A child's prosthetic foot has a stiff keel inside a soft shell, split on the plane y = 0. Design the left half; the right half will follow its seam and screw pattern. Datum: floor under the leg's axis, x to the toe, z up.

- Keel, x −37 to 101.5: half width 20.75 back to the heel, 29.75 at the ball. Underside z 10 to 11 up to x 30, 3 at x 66, 8.3 at x 73. Top z 14.5 at the heel, 28.4 to 31 at mid-foot, 13.6 at x 65.
- Two keel plates, 3 mm thick and 41.5 wide, rise through the top at x ±15 to ±18. A 3.3 mm cross hole in the keel lies at x −13.3, z 21.5.
- An ankle block starts at z 46 above.
- Whole foot inside a shoe: 160 × 80 mm.
- 720 N on the ball at x 67, shared by both halves; the heel should cushion landing.
- Rain, sand, soap. 50 a year.

The shell must be soft underfoot yet hold the keel still, so it is polyurethane with ribs inside. Thin, deep ribs in a soft material are poor work for a cutter; I mould it. The split at y = 0 lets the half leave the mould sideways, with 0.7 degrees of draft on ribs and slots.

At the ball the sole is 3 mm thick. Eleven M3 screws cross the foot. Round ten of them, 6 mm ribs reach toward the keel from sole, instep or heel; the eleventh passes through the keel's own hole. Bosses 9 mm across stand behind the screw seats, and several of them hold the keel's flanks. The rib under the heel stops just over 2 mm short of the keel, which gives the cushion.

This half has 5.8 mm bores for the screw heads. Slots in the top let the keel's plates through with 0.1 mm play plus draft. The closed foot is 145 mm long and 71 wide. The sole's draft runs out at heel and ball, so both stand flat.

The part in CadQuery (millimetres):

```python
"""Left foot half."""

import math
import cadquery as cq

FOOT_ROWS = [(-40, 4, 9, 14, 11), (-38.5, 13, 4, 21, 11), (-35, 20.5, 1.5, 28, 11), (-29, 25, 0, 34.5, 11), (-22, 26.8, 0, 39, 11),
             (-12, 27.3, 0.4, 40.5, 11.5), (0, 27.5, 2, 40.5, 12), (18, 29.5, 3, 40, 12.5), (34, 33.5, 2.3, 34.5, 11), (50, 36, 0.9, 28, 8.5),
             (67, 36, 0, 23, 6), (86, 35.8, 2.3, 19.7, 4), (92, 31.5, 4, 19, 4), (98, 23, 5.7, 18.3, 4), (102.5, 13.5, 7.5, 17, 4), (104, 7, 9.2, 15.4, 4), (104.6, 2, 11, 13.6, 4)]
ROOM_ROWS = [(-37.3, 3, 9, 15, 8), (-35.7, 11, 6.3, 20, 8), (-32.5, 17.5, 4.3, 26.5, 8), (-27, 22.7, 3.3, 33, 8.3), (-20, 24, 3.2, 37, 8.8),
             (-12, 24.2, 3.4, 38.1, 9.4), (0, 24.5, 4.7, 38.1, 9.8), (18, 26.7, 5.7, 37.6, 10.4), (34, 30.7, 5, 32, 8.9), (50, 32.6, 3.9, 25.6, 6.2),
             (67, 32.6, 3, 20.7, 3.7), (82, 32.6, 4.4, 17.9, 2.2), (89, 28.5, 6, 16.9, 2), (95, 22, 7.7, 16.1, 2), (99.5, 12.5, 9.3, 14.8, 2), (101.8, 3.5, 10.5, 13.8, 2)]
SOLE_EDGE, ROOM_EDGE, TOP_EDGE_RATIO = 3, 1.5, 1.4
STEPS_X, STEPS_Y, STEP_RISE = (-26, -21, -3.5, -0.7, 1.7, 3.5, 5, 6.4, 7.8, 9.1, 10.4, 11.7, 13, 14.3, 15.5, 16.7, 18), 26.6, 0.17
FLANK_Y, TOE_FACET_X, TOE_FACET_ANGLE = 35.3, 83.5, 28
DRAFT = 0.7  # on sole, instep, ribs and slots of the foot halves
TREAD = 0.5  # below this height the sole's draft runs out, so that heel and ball stand flat
SOLE, INSTEP, HEEL = 270, 90, 180
FOOT_SCREWS = [(26, 34, 50, INSTEP), (3.3, 31.4, 50, INSTEP), (-21.2, 31.4, 50, INSTEP), (-29.6, 17.8, 50, HEEL), (-13.3, 21.5, 50, None),
               (-22.5, 4.7, 50, SOLE), (0.5, 7.5, 50, SOLE), (25.7, 8, 60, SOLE), (49, 5.8, 65, SOLE), (74, 5.2, 65, SOLE), (65.3, 17, 65, INSTEP)]
FOOT_HOLE, FOOT_HEAD_BORE, FOOT_NUT_POCKET, FOOT_NUT_ROOM = 3.3, 5.8, 5.6, 3.4  # each screw stands two pitches out of its nut
PLATE_T = 3
PLATE_W = 41.5
PLATE_PLAY = 0.1
PLATE_GAP = 30
PLATE_X = PLATE_GAP / 2 + PLATE_T
KEEL_W = 59.5
KEEL_SADDLE = 28.4
RIB_W, BOSS_D, BOSS_Y = 6, 9, {50: PLATE_W / 2, 60: 25.5, 65: KEEL_W / 2}
BLOCK_Z = 46


def polar(radius, angle):
    return radius * math.cos(math.radians(angle)), radius * math.sin(math.radians(angle))


def even(rows, count):
    """Rows at even steps, on curves that pass through the given ones and never overshoot them."""
    steps = [math.dist(a[:2], b[:2]) for a, b in zip(rows, rows[1:])]
    rates = [[(v - u) / h for u, v in zip(a, b)] for a, b, h in zip(rows, rows[1:], steps)]
    slopes = [rates[0], *([2 * p * q / (p + q) if p * q > 0 else 0 for p, q in zip(a, b)] for a, b in zip(rates, rates[1:])), rates[-1]]
    out = []
    for i in range(count):
        s, k = i * sum(steps) / (count - 1), 0
        while k < len(steps) - 1 and s > steps[k]:
            s, k = s - steps[k], k + 1
        t, h = s / steps[k], steps[k]
        out.append([(1 + 2 * t) * (1 - t) ** 2 * a + t * (1 - t) ** 2 * h * p + t * t * (3 - 2 * t) * b + t * t * (t - 1) * h * q
                    for a, b, p, q in zip(rows[k], rows[k + 1], slopes[k], slopes[k + 1])])
    return out


def foot_loft(rows, edge):
    """The left half of a foot-shaped body."""
    slope = math.tan(math.radians(DRAFT))
    sections = []
    for x, w, z0, z1, top in even(rows, 46):
        low = min(edge, 0.28 * (z1 - z0), 0.6 * w)
        wide, high = min(top, 0.6 * w), min(top * TOP_EDGE_RATIO, 0.55 * (z1 - z0))
        sole, instep = z0 + (w - low) * slope * min(1, z0 / TREAD), z1 - (w - wide) * slope
        section = (
            cq.Workplane("YZ", origin=(x, 0, 0))
            .moveTo(w - wide, instep)
            .lineTo(0, z1)
            .lineTo(0, z0)
            .lineTo(w - low, sole)
            .bezier([(w - 0.45 * low, sole), (w, sole + 0.45 * low), (w, sole + low)], includeCurrent=True)
            .lineTo(w, instep - high)
            .bezier([(w, instep - 0.45 * high), (w - 0.45 * wide, instep), (w - wide, instep)], includeCurrent=True)
            .close()
        )
        sections.append(section.val())
    return cq.Workplane(obj=cq.Solid.makeLoft(sections))


def foot_body():
    steps = [(x, STEPS_Y + k * STEP_RISE) for k, span in enumerate(zip(STEPS_X, STEPS_X[1:])) for x in span]
    dx, dy = polar(25, -TOE_FACET_ANGLE)
    toe_x, toe_y = TOE_FACET_X + dx, FLANK_Y + dy
    flank = (
        cq.Workplane("XY", origin=(0, 0, -1))
        .polyline([*steps, (STEPS_X[-1], FLANK_Y), (TOE_FACET_X, FLANK_Y), (toe_x, toe_y), (toe_x, 40), (STEPS_X[0], 40)])
        .close()
        .extrude(BLOCK_Z)
    )
    return foot_loft(FOOT_ROWS, SOLE_EDGE).cut(flank)


def foot_room():
    """The room in the left foot half, round its ribs and bosses, with the slots for the keel's plates."""
    room = foot_loft(ROOM_ROWS, ROOM_EDGE)
    for x, z, length, side in FOOT_SCREWS:
        if side:
            dx, dz = polar(RIB_W, side)
            rib = (
                cq.Workplane("XZ", origin=(0, -1, 0))
                .pushPoints([(x + dx, z + dz)])
                .slot2D(3 * RIB_W, RIB_W, side)
                .extrude(-36, taper=-DRAFT)
            )
            room = room.cut(rib)
        boss = (
            cq.Workplane("XZ", origin=(0, BOSS_Y[length], 0))
            .pushPoints([(x, z)])
            .circle(BOSS_D / 2)
            .extrude(-8, taper=-DRAFT)
        )
        room = room.cut(boss)
    lean = PLATE_W / 2 * math.tan(math.radians(DRAFT))
    slots = (
        cq.Workplane("XZ")
        .pushPoints([(s * (PLATE_X - PLATE_T / 2), (KEEL_SADDLE + BLOCK_Z) / 2) for s in (1, -1)])
        .rect(PLATE_T + 2 * (PLATE_PLAY + lean), BLOCK_Z - KEEL_SADDLE)
        .extrude(-(PLATE_W / 2 + PLATE_PLAY), taper=DRAFT)
    )
    return room.union(slots)


def foot_seat(length):
    """How far from the seam a cross screw's head and nut bear."""
    return (length - FOOT_NUT_ROOM) / 2


def foot_holes(nuts):
    """Screw holes of a foot half, with pockets for the nuts or the heads."""
    holes = cq.Workplane("XZ")
    for x, z, length, _ in FOOT_SCREWS:
        hole = cq.Workplane("XZ").pushPoints([(x, z)]).circle(FOOT_HOLE / 2).extrude(-foot_seat(length))
        pocket = cq.Workplane("XZ", origin=(0, foot_seat(length), 0)).pushPoints([(x, z)])
        if nuts:
            pocket = pocket.polygon(6, FOOT_NUT_POCKET, circumscribed=True)
        else:
            pocket = pocket.circle(FOOT_HEAD_BORE / 2)
        holes = holes.union(hole.union(pocket.extrude(-7, taper=-DRAFT)))
    return holes


nuts = False

result = foot_body().cut(foot_room()).cut(foot_holes(nuts))
```
